Below the last universal joint of a screwdriver shaft, the bit spindle must be set up or down by 14 mm and locked. This part links joint and spindle.

- Datum: joint centre, measuring downwards.
- Joint: blind 6 mm bore from 7.5 to 17 mm, with a 2 mm cross hole at 12.5.
- Spindle: 6 mm socket, 30 deep. Two M3 set screws, in line, lie 5 and 11 mm below its mouth; their flat tips have a radius of 1.15 mm.
- The spindle's mouth must stay at least 3 mm clear of the joint.
- Loads: 2 N m; 140 N thrust. The shaft above leans up to 20°, which adds 51 N sideways at the joint.
- 800 a year.

Both neighbours have 6 mm bores, so the stub is one ground diameter of 5.95, from 7.5 to 52 mm below the joint's centre. Its lower end can enter the socket by 14.2 to 30 mm with both screw tips fully on the flat. That gives nearly 16 mm of setting, and the mouth stays 5 mm from the joint.

The flat is 25 long and about 1 deep. It stops 2 mm short of the end, so slightly slackened screws catch there and the spindle does not drop.

At the lowest setting, side load bends the flat's section by 51 × 38 = 1,940 N mm. Treated as a 5 mm round, that is 160 MPa, with 81 MPa of torsion. This calls for 42CrMo4.

At 2 N m each set screw may see 2,000/1.15/2 = 870 N at its tip's edge. That is the weak point, to be tested. A 2 mm hole takes the joint's pin.

The model, in FreeCAD:

```python
"""Setting stub."""

import FreeCAD as App
import Part
from FreeCAD import Vector

LEAD_IN = 0.5
RUNNING = 0.05  # a shaft's undersize in a bore
YOKE_D = 12
YOKE_BORE = 6
YOKE_FLOOR = 7.5
YOKE_PIN_Z = 12.5
SPRING_PIN_D = 2
STUB_D = YOKE_BORE - RUNNING
SETTING_STUB_END, STUB_FLAT_X, STUB_FLAT_ZS = -52, 2, (-50, -25)  # from the centre of the lower joint


def cross_hole(d, z, along=Vector(1, 0, 0)):
    return Part.makeCylinder(d / 2, 2 * YOKE_D, Vector(0, 0, z) - along * YOKE_D, along)


low, high = STUB_FLAT_ZS
stub = Part.makeCylinder(STUB_D / 2, -YOKE_FLOOR - SETTING_STUB_END, Vector(0, 0, SETTING_STUB_END))
stub = stub.makeChamfer(LEAD_IN, [e for e in stub.Edges if isinstance(e.Curve, Part.Circle)])
stub = stub.cut(Part.makeBox(STUB_D, STUB_D, high - low, Vector(STUB_FLAT_X, -STUB_D / 2, low)))
stub = stub.cut(cross_hole(SPRING_PIN_D, -YOKE_PIN_Z))

result = stub
Part.show(result)
```
